- Job: side walls of a lift-off hood over the switchgear of a mobile machine; 40 hoods a year.
- Datum: the floor of the control box. The hood is 170 mm wide and 160 mm deep outside.
- Lower edge: presses on a foam gasket at 68 mm, all round.
- Top: a flat 170 × 160 mm sheet closes the hood. Wiring inside reaches up to 311 mm.
- Fixing: an M5 screw through the left wall and one through the right, each 196 mm up and at the middle of the depth. Spacers inside take them.
- Earth: the switchgear runs on 230 V, so the hood has an earth lead. Its M4 stud, with a 10 mm flange, is welded to the inside of the rear wall, 110 mm up and 48 mm left of the middle.
- Dust must stay out, and there is no load beyond handling.
- Indoor halls.

Four walls need corners that seal. I fold one L from 1.5 mm sheet and use it twice, the second turned by half a turn. That leaves two upright seams to weld, and one drawing covers both pieces.

The longer side measures 168.5 mm over the bend and butts against the inside of the other piece's wall, which makes up the 170 mm. The shorter side covers the full 160 mm depth.

Each L is 244 mm high, from the gasket at 68 mm to the underside of the top at 312 mm, just over the wiring.

The one 5.5 mm hole sits in the shorter side, midway along the depth. Half a turn therefore brings the second piece's hole exactly opposite, where the other screw needs it.

DC01 folds to a 1.5 mm inside radius and welds cleanly. The paint then covers the seams. The earth stud is welded to the second piece's longer side before the hood is closed, and its thread and flange are masked: paint there would cut the hood off from earth.

The model, in build123d:

```python
"""Hood wall, lying on its longer side: Y points down the hood, and y = 0 is 190 mm above the control box's floor."""

import math
from collections import namedtuple
from build123d import *

Fold = namedtuple("Fold", "thick radius width leg flange angle")  # leg and flange are the straight lengths


def polar(radius, angle, centre=(0, 0)):
    return centre[0] + radius * math.cos(math.radians(angle)), centre[1] + radius * math.sin(math.radians(angle))


CLEAR = {3: 3.4, 4: 4.5, 5: 5.5, 6: 6.6, 8: 9}
BOX_W = 170
BOX_DEEP = 160
BOX_T = 1.5
PLINTH_H = 55
BOX_RIM_T = 5
BOX_GASKET_T = 12
HOOD_H = 244
HOOD_Z = PLINTH_H + BOX_RIM_T + BOX_GASKET_T - 4  # the hood's edge squeezes the foam by a third
HOOD_WALL, PLINTH_WALL = (Fold(BOX_T, BOX_T, high, BOX_W - 3 * BOX_T, BOX_DEEP - 2 * BOX_T, 90) for high in (HOOD_H, PLINTH_H - BOX_T))  # two of each, welded tight all round
HOOD_SPACER_Z = 196


def rod(d, a, b):
    return Solid.make_cylinder(d / 2, math.dist(a, b), Plane(a, z_dir=Vector(b) - Vector(a)))


def folded(fold):
    """A sheet with one bend: the leg lies on z = 0 along -X, and the flange rises beyond x = 0."""
    centre, end = (0, fold.radius + fold.thick), fold.angle - 90
    outer, inner = ([polar(r, way, centre) for way in (-90, (end - 90) / 2, end)] for r in (centre[1], fold.radius))
    with BuildPart() as part:
        with BuildSketch(Plane.XZ):
            with BuildLine():
                Polyline(inner[0], (-fold.leg, fold.thick), (-fold.leg, 0), outer[0])
                ThreePointArc(*outer)
                Polyline(outer[2], polar(fold.flange, fold.angle, outer[2]), polar(fold.flange, fold.angle, inner[2]), inner[2])
                ThreePointArc(*inner)
            make_face()
        extrude(amount=fold.width / 2, both=True)
    return part.part


with BuildPart() as part:
    add(folded(HOOD_WALL))
    add(rod(CLEAR[5], *((x, HOOD_Z + HOOD_H / 2 - HOOD_SPACER_Z, BOX_DEEP / 2) for x in (0, 2 * BOX_T))), mode=Mode.SUBTRACT)

result = part.part
```
